We need the face of a ball-shaped robot head: milky and glossy, and proof against a child's 30 N knock. 10,000 a year.

Datum: the ball's centre, with the head looking along −y. The skin has a radius of 91 mm. The front shell's recess for the face has its floor at radius 88.8. It takes a face 130 wide, which reaches from 76.5 below to 46.5 above the centre in the middle, and from 44.5 below to 31 above at the sides. The recess leaves a gap of 0.25 mm above and below the face, and is open at the sides, where the head's side caps follow. Its floor is open behind the eyes and round the lamp units' screws, and has sunk seats, 5.4 mm wide, for the shell's own screws.

Two eye lenses, ovals of 34.8 × 43.6, look out 22° to each side. Each has a flange behind, 2.5 mm wider all round, whose front lies at radius 86.5 and must be held from in front.

Lamp units are fixed from behind at (±32, −63, ±30.5). The shell's own screws come from behind at (0, −74, 36), (0, −54, −60) and (±46, −52, −45). No screw may show.

Polycarbonate gives the milky gloss and takes knocks that would crack acrylic. The panel is a 2 mm piece of the ball, moulded in a polished cavity, and clears the recess's floor by 0.2 mm.

The lenses lie deeper than the skin, so each eye gets a socket: a funnel that flares from the lens out to the face. Its opening leaves 0.2 mm round the lens, and its back is cut to radius 86.5, where the flange bears. The outer rim is rounded to 3 mm, because children will put fingers there.

Eight bosses, 4.8 mm across with 1.8 mm pilot holes, stand on the back: four for the lamp units and four for the shell's screws. All screws come from inside, so the front stays clean.

The outline has draft, and the bosses run along the gaze although the eyes point outward. So the mould needs no slides.

The part in CadQuery (millimetres):

```python
"""Face panel."""

import math
import cadquery as cq

SIDES = (1, -1)
FINE_DRAFT = 0.6
SMALL_PILOT = 1.8
SMALL_BOSS = 4.8
HEAD_R = 91
HEAD_WALL = 2
HEAD_HALF = 65
FACE_TOP, FACE_BOTTOM = (46.5, 31), (-76.5, -44.5)  # height in the middle and at the side seams
EYE_ANGLE, EYE, SOCKET_FLARE, SOCKET_BLEND = 22, (17.6, 22), 1.2, 3
LENS_R = 86.5
EYE_X, CUP_Y = 32, -63
LED_SPAN = 61
FACE_SCREWS = [(0, -74, 36), (0, -54, -60), (46, -52, -45), (-46, -52, -45)]


def tan(angle):
    return math.tan(math.radians(angle))


def boss(at, d, length):
    """A round bar towards the skin that starts with diameter d and widens by its draft."""
    cone = cq.Solid.makeCone(d / 2, d / 2 + length * tan(FINE_DRAFT), length, cq.Vector(*at), cq.Vector(0, -1, 0))
    return cq.Workplane(obj=cone)


def pilot(mouth, d, depth):
    """The cored hole for a screw that forms its own thread."""
    r, lead = d / 2, 0.3
    return (
        cq.Workplane("XY", origin=mouth)
        .polyline([(0, 0), (r + lead, 0), (r, -lead), (r - depth * tan(FINE_DRAFT), -depth), (0, -depth)])
        .close()
        .revolve(360, (0, 0, 0), (0, 1, 0))
    )


def ball(radius):
    """A ball with its poles at the sides of the head."""
    return cq.Workplane(cq.Plane((0, 0, 0), (0, 0, 1), (1, 0, 0))).sphere(radius)


def face_zone():
    """The face's outline, drawn back along the gaze with draft."""
    wires = []
    for y, more in ((-100, 0.6), (-20, -0.6)):
        arcs = []
        for (middle, side), way in ((FACE_TOP, 1), (FACE_BOTTOM, -1)):
            radius = (HEAD_HALF**2 + (middle - side) ** 2) / (2 * abs(middle - side))
            centre, radius = middle - way * radius, radius + more
            arcs.append((centre + way * radius, centre + way * math.sqrt(radius**2 - 70**2)))
        (top, top_end), (bottom, bottom_end) = arcs
        wires.append(
            cq.Workplane("XZ", origin=(0, y, 0))
            .moveTo(-70, top_end)
            .threePointArc((0, top), (70, top_end))
            .lineTo(70, bottom_end)
            .threePointArc((0, bottom), (-70, bottom_end))
            .close()
            .val()
        )
    return cq.Workplane(obj=cq.Solid.makeLoft(wires, True))


def head_front():
    """The front half of the head, between the side caps."""
    front = HEAD_HALF - 100 * tan(FINE_DRAFT)
    return (
        cq.Workplane("XY", origin=(0, 0, -100))
        .polyline([(HEAD_HALF, 0), (front, -100), (-front, -100), (-HEAD_HALF, 0)])
        .close()
        .extrude(200)
    )


def eye_plane(side):
    """A plane at the centre of the head that looks out through an eye."""
    s, c = math.sin(math.radians(EYE_ANGLE)), math.cos(math.radians(EYE_ANGLE))
    return cq.Plane((0, 0, 0), (side * c, s, 0), (side * s, -c, 0))


def eye_oval(eye, grow, start, end, flare=0):
    """An oval prism or cone along the axis of an eye; it has the lens's size at the depth of the lens's rim."""
    rim = math.sqrt(LENS_R**2 - EYE[0] * EYE[1])
    return (
        cq.Workplane(eye)
        .workplane(offset=start)
        .ellipse(*[half + grow + flare * (start - rim) for half in EYE])
        .workplane(offset=end - start)
        .ellipse(*[half + grow + flare * (end - rim) for half in EYE])
        .loft()
    )


def to_skin(at, radius):
    """How far a ball of that radius lies ahead of a point."""
    x, y, z = at
    return math.sqrt(radius**2 - x * x - z * z) + y


face = ball(HEAD_R).intersect(face_zone()).intersect(head_front()).cut(ball(HEAD_R - HEAD_WALL))

for side in SIDES:
    eye = eye_plane(side)
    socket = eye_oval(eye, 3.2, 82, 90, SOCKET_FLARE).intersect(ball(HEAD_R - 1)).cut(ball(LENS_R))
    face = face.union(socket).cut(eye_oval(eye, -1, 82, 92, SOCKET_FLARE)).cut(eye_oval(eye, 0, 80, 92))

skin = max(face.faces("%SPHERE").vals(), key=lambda f: f.Area())
face = face.newObject([edge for rim in skin.innerWires() for edge in rim.Edges()]).fillet(SOCKET_BLEND)

tips = [(x * EYE_X, CUP_Y, z * LED_SPAN / 2) for x in SIDES for z in SIDES] + FACE_SCREWS
for tip in tips:
    face = face.union(boss(tip, SMALL_BOSS, 25).intersect(ball(HEAD_R - 1)))
for tip in tips:
    face = face.cut(pilot(tip, SMALL_PILOT, to_skin(tip, HEAD_R - 2.4)))

result = face
```
